Each foot of a small walking toy rolls on two wheels. This piece is the wheel's core, between axle and tyre. The toy has four, so 400,000 are needed a year.

Datum: the wheel's middle on its axis.

- Axle: steel, 3 mm, fixed in the foot, right through.
- The foot's cheeks stand 9.3 mm to each side of the middle.
- Tyre: soft and stretchy, 16 mm wide, 11.5 mm bore before fitting. It must sit tight enough not to creep when it is braked with 5 N at its 18 mm tread.
- Load: up to 11 N on one wheel; about 2.5 turns a second while the foot rolls.
- It has to turn freely without oil, on floors with dust and hair.

Acetal on a steel pin runs without oil, and the loads are small, so the roller is its own bearing. It is injection-moulded.

The rim is 16 mm wide and tapers from 12.3 to 11.9 mm for draft, which stretches the tyre by about 5%. The hub is 18 mm long and stands 1 mm out on each side, so that it alone meets the foot's cheeks, with 0.3 mm of play per side, and the tyre stays clear.

A solid 12 mm cylinder would sink and come out oval. Deep ring grooves from both ends leave a rim and a hub of about 1.5 mm, joined by a 2 mm web in the middle. The bore is 3.16 mm there and opens toward both ends, because two core pins form it.

The model, in build123d:

```python
"""Roller."""

import math
from build123d import *

DRAFT = 0.75  # degrees, on the rim and in the bore
TYRE_WIDE = 16
RIM_D = 12
AXLE = 3


def sin(degrees):
    return math.sin(math.radians(degrees))


def tan(degrees):
    return math.tan(math.radians(degrees))


def cut(*tools):
    add(list(tools), mode=Mode.SUBTRACT)


def rod(a, b, d, d_end=None):
    """A cylinder or cone from a to b."""
    a, way = Vector(a), Vector(b) - Vector(a)
    if d_end is None or abs(d_end - d) < 1e-6:
        return Solid.make_cylinder(d / 2, way.length, Plane(a, z_dir=way))
    return Solid.make_cone(d / 2, d_end / 2, way.length, Plane(a, z_dir=way))


def pin(at, z0, z1, d, grow=0):
    """A round feature along z, d across at z0. grow 1 or -1: it widens or narrows toward z1 by the draft."""
    return rod((*at, z0), (*at, z1), d, d + 2 * grow * tan(DRAFT) * abs(z1 - z0))


def outline(points, z=0.0):
    """A closed outline through corners (x, y) or (x, y, radius)."""
    edges, ends = [], []
    for a, p, b in zip(points[-1:] + points[:-1], points, points[1:] + points[:1]):
        corner = Vector(p[0], p[1], z)
        u, v = ((Vector(q[0], q[1], z) - corner).normalized() for q in (a, b))
        half, radius = u.get_angle(v) / 2, p[2] if len(p) > 2 else 0
        ends.append((corner + u * (radius / tan(half)), corner + (u + v).normalized() * (radius / sin(half) - radius), corner + v * (radius / tan(half))))
    for here, after in zip(ends, ends[1:] + ends[:1]):
        if (here[0] - here[2]).length > 1e-6:
            edges.append(Edge.make_three_point_arc(*here))
        edges.append(Edge.make_line(here[2], after[0]))
    return Wire(edges)


def turned(profile, at=Location()):
    """A body of revolution about z, from a closed outline in radius and height."""
    return Solid.revolve(Face(outline(profile)).moved(Plane.XZ.location), 360, Axis.Z).moved(at)


half = TYRE_WIDE / 2
with BuildPart() as roller:
    add([pin((0, 0), -half, half, RIM_D - 0.1, 1), pin((0, 0), -half - 1, half + 1, 5.8)])
    cut(*(turned([(3.15, s), (4.4, s), (4.6, s * (half + 0.5)), (3, s * (half + 0.5))]) for s in (-1, 1)))  # cored to a web
    cut(*(pin((0, 0), 0, s * (half + 2), AXLE + 0.16, 1) for s in (-1, 1)))

result = roller.part
```
